When the pool robot's pump stops, dirt must not fall back out of its suction mouths. Each mouth needs a closure that the rising water opens by itself.

The mouth is a level opening of 111 x 17 mm with a 3 mm rim all round. Its long middle line lies 20 mm from a fixing line, at the same height. On that line a narrow ledge carries two screw bosses, 72 mm apart and centred on the mouth. A clamp strip, 112 x 8 mm, comes down on them; its two collars, 5.6 mm across, stop it 1.2 mm above the ledge.

The water flows up at about 0.47 m/s. There is 30 mm of free height above. When the robot is lifted out, up to 100 mm of water and debris stands on the closure for some seconds.

Expect sand, leaves and chlorine. There are two mouths per robot, so 60,000 pieces a year.

A hinged plate would need a pin that sand can jam. A sheet of silicone bends instead, stands chlorine, and is simply die-cut.

At 1.5 mm the clamp squeezes it to 1.2 mm, a fifth, which holds it without pushing it out sideways. In water the sheet weighs only about a gram, but the flow also has to bend it. With 28 mm free beyond the strip and the push at the mouth's middle, 16 mm out, about 0.3 N raises the far edge by 13 mm (at the 2 MPa taken below), which gives the water about as much room as the mouth itself. The stream, 0.9 kg/s at 0.47 m/s, pushes with up to 0.4 N as the sheet turns it aside, so it opens the flap. Under 100 mm of water, 1 kPa over the 17 mm span makes it sag by about 2 mm (taking 2 MPa for the rubber), so it stays on its rim. Thinner sheet would sag with the cube: at 1 mm, nearly 7 mm.

The piece is 120 x 38 mm. It passes the rim's outer edge by 1.4 mm at the ends and by 0.4 mm at the far side. On the near side it runs 6 mm behind the fixing line, so the strip grips it on both sides of the screws. The holes are 5.8 mm, to pass the collars. Corners are rounded by 4 mm.

The model, in CadQuery:

```python
"""Inlet flap. Lies on a suction mouth and keeps the debris in; its screws lie on the x axis."""

import cadquery as cq

INLET_Y = 92
INLET_HALF = (56, 9)
FLAP_T = 1.5
FLAP_SCREW_X = 36
FLAP_SCREW_Y = 72
FLAP_HOLE = 5.8

y0, y1 = -6, INLET_Y + INLET_HALF[1] + 3 - FLAP_SCREW_Y

flap = (
    cq.Workplane("XY", origin=(0, y0, 0))
    .box(2 * (INLET_HALF[0] + 4), y1 - y0, FLAP_T, centered=(True, False, False))
    .edges("|Z")
    .fillet(4)
    .faces(">Z")
    .workplane(origin=(0, 0, 0))
    .pushPoints([(-FLAP_SCREW_X, 0), (FLAP_SCREW_X, 0)])
    .hole(FLAP_HOLE)
)

result = flap
```
